- Upper half of a motor pod at the end of a quadcopter arm. It holds the motor upright and joins arm, guard and lower cup. 200,000 a year.
- Datum: rotor axis; +y away from the body; z 0 at the arm's mid height; mm.
- Motor: can 8.5 x 20, top face z 10.3, 1.0 shaft upward, a 2.5 boss 0.6 high. Cooling air must reach the face.
- Propeller hub from z 11.9 up.
- Guard: a clip of 10.5 bore, z 7.3 to 11.3, and a 3.0 lug at radius 7, 45°, foot z 6.3, with a 1.4 screw from below.
- Arm: end 4.8 wide entering at y -16.2; its eye at y -10.6 has a 3.2 hole, z 0.2 to 1.95.
- Cup: meets at z 1, 12 wide, y -16.2 to 9.5; screws rise at y -10.6 and 6.9. It has side slots 3.4 wide at z 1, tapering to 3.0 at z -7.1.
- Loads: thrust 0.32 N; torque 5 mN m if blocked; 9 N upward in a crash.

Thrust pulls the motor upward, so the can is pressed in from below and bears against the roof of a tube. The roof is open in four windows between spokes, which lets air reach the motor's face.

The seat is 8.45 mm across and 2.4 mm deep for the 8.5 mm can. Four crush ribs, from z 5.6 below it up through it to the roof, reach 0.1 mm into the can's outline, to hold it upright and against turning when the propeller is blocked.

The tube's outside is the guard's 10.5 mm seat. An ear 1.7 mm thick carries the lug, with a niche beneath for the screw head.

A spigot enters the arm's eye and ends 0.15 mm short of its underside, so the screw clamps the eye and not the spigot. Two legs run down beside the motor into the cup's slots and key the halves together.

ABS, injection moulded in a two-plate mould with a core pin for the seat. The pin leaves downward, so the crush ribs run on at the same section through the seat to the roof at z 10.3. Ribs that ended square at the seat's foot, z 7.9, would stand 0.075 mm a side inside the seat above them, and the pin would tear or flatten them.

The part in build123d (millimetres):

```python
"""Pod top A."""

from functools import cache
from math import cos, radians, sin, sqrt, tan
from build123d import *

PLATE = 1.1
RIB = 0.95
DRAFT, FINE_DRAFT = 1.0, 0.7  # on walls; on bosses and ribs
PLAY = 0.1
CRUSH = 0.1
LEAD_IN = 0.3
SCREW_D = 1.4
PILOT_D = 1.1
BOSS_D = 3.0
TENON_W = 4.8
TENON_TOP = 1.95
SPIGOT_Z = 0.35
POD_IN, POD_OUT, POD_W, POD_WAIST, POD_SIDE_R = -16.2, 9.5, 12, -4, 58
POD_HEEL_R, POD_TOE_R = 1, 0.45
STEP_FOOT, STEP_TOP, DECK_END = -7.8, -6.3, 5.3
POD_SPLIT, BLOCK_Z, STEP_Z, DECK_Z, TOE_Z, TUBE_Z = 1, 3.9, 4.6, 7.3, 5.2, 11.4
TUBE_D, WINDOW_D, BUSH_RING_D, TUBE_RIB_H = 10.5, 7.6, 4.6, 0.3
POD_SCREW_IN, POD_SCREW_OUT = -10.6, 6.9
LEG_W, LEG_Z = 3.2, -7  # the pod top's legs in the cup's slots
MOTOR_D = 8.5
MOTOR_Z = TUBE_Z - PLATE
SEAT_D, SEAT_L, SEAT_RIBS, SEAT_RIB_D, SEAT_RIB_L = MOTOR_D - 0.05, 2.4, 4, 0.5, 2
LUG_R = 7
LUG_D = 3
LUG_Z, LUG_EAR, LUG_EAR_D = 6.3, 1.7, 3.4  # the lug stands on an ear of the pod and is screwed to it from below
BASE = (Align.CENTER, Align.CENTER, Align.MIN)


def slope(angle):
    return tan(radians(angle))


def polar(r, angle):
    return r * cos(radians(angle)), r * sin(radians(angle))


def block(xs, ys, zs, mode=Mode.ADD):
    """A box between two values of each coordinate."""
    with Locations([tuple(sum(v) / 2 for v in (xs, ys, zs))]):
        Box(*(abs(b - a) for a, b in (xs, ys, zs)), mode=mode)


def post(places, d, tip, root, mode=Mode.ADD, draft=FINE_DRAFT):
    """Round bosses or cored holes along z, d across at the tip and drafted toward the root."""
    with Locations([Plane((x, y, tip), z_dir=(0, 0, root - tip)) for x, y in places]):
        if draft:
            Cone(d / 2, d / 2 + abs(root - tip) * slope(draft), abs(root - tip), align=BASE, mode=mode)
        else:
            Cylinder(d / 2, abs(root - tip), align=BASE, mode=mode)


def bore(places, d, mouth, floor, lead=LEAD_IN):
    """Straight holes along z with a lead-in at the mouth."""
    post(places, d, floor, mouth, Mode.SUBTRACT, 0)
    post(places, d - 0.02, mouth + (lead if floor > mouth else -lead), mouth, Mode.SUBTRACT, 35)


def drafted(plan, height, angle):
    """A plan raised (or sunk, if the height is negative) with drafted sides."""
    z = plan.face().center().Z
    solid = Solid.extrude(plan.face(), (0, 0, height))
    return solid.draft(solid.faces() - solid.faces().filter_by(Axis.Z), Plane((0, 0, z), z_dir=(0, 0, height)), angle)


def side_view(*points):
    """A polygon in y and z."""
    return Face(Wire.make_polygon([(0, y, z) for y, z in points]))


def across(face, half, mode=Mode.ADD):
    """A side view, extruded to both sides of x = 0."""
    extrude(face.moved(Location((-half, 0, 0))), 2 * half, dir=(1, 0, 0), mode=mode)


def pod_plan(inset, rounded=True):
    """The pod's outline where top and cup meet."""
    r = POD_SIDE_R - inset
    side = [(POD_W / 2 - POD_SIDE_R + sqrt(r * r - (y - POD_WAIST) ** 2), y) for y in (POD_IN + inset, POD_WAIST, POD_OUT - inset)]
    other = [(-x, y) for x, y in side[::-1]]
    with BuildSketch(Plane.XY.offset(POD_SPLIT)) as plan:
        with BuildLine():
            ThreePointArc(*side)
            Line(side[-1], other[0])
            ThreePointArc(*other)
            Line(other[-1], side[0])
        make_face()
        if rounded:
            fillet(plan.vertices().group_by(Axis.Y)[0], POD_HEEL_R - inset / 2)
            fillet(plan.vertices().group_by(Axis.Y)[-1], POD_TOE_R)
    return plan.sketch


def pod_roof(inset):
    """The pod top's side view: inboard block, step, motor deck and falling toe."""
    with BuildSketch(Plane.YZ) as roof:
        with BuildLine():
            RadiusArc((POD_IN - 2, BLOCK_Z - 0.3), (STEP_FOOT, STEP_Z), 60)
            Polyline((STEP_FOOT, STEP_Z), (STEP_TOP, DECK_Z), (DECK_END, DECK_Z), (2 * POD_OUT - DECK_END, 2 * TOE_Z - DECK_Z), (2 * POD_OUT - DECK_END, -2), (POD_IN - 2, -2), (POD_IN - 2, BLOCK_Z - 0.3))
        make_face()
        if inset:
            offset(amount=-inset, kind=Kind.INTERSECTION)
    return roof.sketch


@cache
def make_pod_top_a():
    lug, inner, outer = [polar(LUG_R, 45)], [(0, POD_SCREW_IN)], [(0, POD_SCREW_OUT)]
    with BuildPart() as pod:
        add(drafted(pod_plan(0), DECK_Z, DRAFT))
        across(pod_roof(0), POD_W, Mode.INTERSECT)
        fillet([e for e in pod.edges() if e.bounding_box().min.Z > POD_SPLIT + 1], 0.4)
        # The hollow on both sides of the motor tube
        with BuildPart(mode=Mode.SUBTRACT):
            add(drafted(pod_plan(PLATE), DECK_Z, DRAFT))
            across(pod_roof(PLATE), POD_W, Mode.INTERSECT)
            post([(0, 0)], TUBE_D + 0.5, POD_SPLIT, DECK_Z, Mode.SUBTRACT)
            across(side_view((-3.9, POD_SPLIT), (POD_OUT, POD_SPLIT), (POD_OUT, DECK_Z), (-4, DECK_Z)), POD_W, Mode.SUBTRACT)
        with BuildSketch(Plane.XY.offset(POD_SPLIT)):
            with Locations((-2.6, 6.7)):
                SlotOverall(3.2, 1.8, rotation=90)
            with Locations((2.6, 7.5)):
                Circle(0.9)
        extrude(amount=3.6, taper=DRAFT, mode=Mode.SUBTRACT)
        post([(0, 0)], TUBE_D - 0.1, TUBE_Z, DECK_Z - 0.5, draft=0.6)
        chamfer(pod.faces().sort_by(Axis.Z)[-1].edges(), LEAD_IN)
        # Ear for the guard's lug: a seat above it clocks the guard, and a niche under it takes the screw's head
        post(lug, LUG_EAR_D - 0.05, LUG_Z, LUG_Z - LUG_EAR)
        post(lug, LUG_D + 2 * PLAY, LUG_Z, DECK_Z, Mode.SUBTRACT, 5)
        post(lug, LUG_EAR_D, LUG_Z - LUG_EAR, POD_SPLIT, Mode.SUBTRACT)
        post(lug, SCREW_D + PLAY, LUG_Z, POD_SPLIT, Mode.SUBTRACT, 0)
        # Spigot in the arm's eye
        post(inner, TENON_W - 0.6, TENON_TOP, BLOCK_Z)
        post(inner, BOSS_D - 0.04, SPIGOT_Z, TENON_TOP)
        # Legs along the motor
        side, seat = POD_W / 2 - 0.2, MOTOR_D / 2 + 0.15
        for s in (-1, 1):
            with BuildSketch(Plane((s * (side + seat) / 2, 0, POD_SPLIT), (1, 0, 0), (0, 0, -1))):
                Rectangle(side - seat, LEG_W)
            extrude(amount=POD_SPLIT - LEG_Z, taper=DRAFT)
        # Seat for an 8.5 mm can; crush ribs hold the can upright and against turning, and run from the drafted entry to the roof so that the core pin leaves downward
        throat = MOTOR_Z - SEAT_L
        post([(0, 0)], MOTOR_D, throat, POD_SPLIT, Mode.SUBTRACT, DRAFT)
        post([(0, 0)], SEAT_D, MOTOR_Z, throat, Mode.SUBTRACT, 0)
        ribs = [polar(MOTOR_D / 2 - CRUSH + SEAT_RIB_D / 2, 360 * (k + 0.5) / SEAT_RIBS) for k in range(SEAT_RIBS)]
        post(ribs, SEAT_RIB_D, throat - SEAT_RIB_L, MOTOR_Z, draft=0)
        post(ribs, SEAT_RIB_D - 2 * LEAD_IN * slope(30), throat - SEAT_RIB_L - LEAD_IN, throat - SEAT_RIB_L, draft=30)
        # Four windows over the motor's face
        with BuildSketch(Plane.XY.offset(TUBE_Z)):
            Circle(WINDOW_D / 2)
            Circle(BUSH_RING_D / 2, mode=Mode.SUBTRACT)
            with PolarLocations(0, 2, angular_range=180):
                Rectangle(WINDOW_D + 1, PLATE, mode=Mode.SUBTRACT)
            Circle(BUSH_RING_D / 2 - RIB)
        extrude(amount=-PLATE, taper=2, mode=Mode.SUBTRACT)
        # The spokes run on over the tube's rim
        with BuildSketch(Plane.XY.offset(TUBE_Z)):
            with PolarLocations((WINDOW_D + 0.1) / 2, 4):
                RectangleRounded(1.7, RIB, 0.3)
        extrude(amount=TUBE_RIB_H, taper=10)
        block((-TENON_W / 2 - PLAY, TENON_W / 2 + PLAY), (POD_IN - 1, POD_IN + 2), (POD_SPLIT, TENON_TOP), Mode.SUBTRACT)
        bore(inner, PILOT_D, SPIGOT_Z, STEP_Z - 0.9)
        bore(outer, PILOT_D, POD_SPLIT, POD_SPLIT + 4.5)
    return pod.part


result = make_pod_top_a()
```
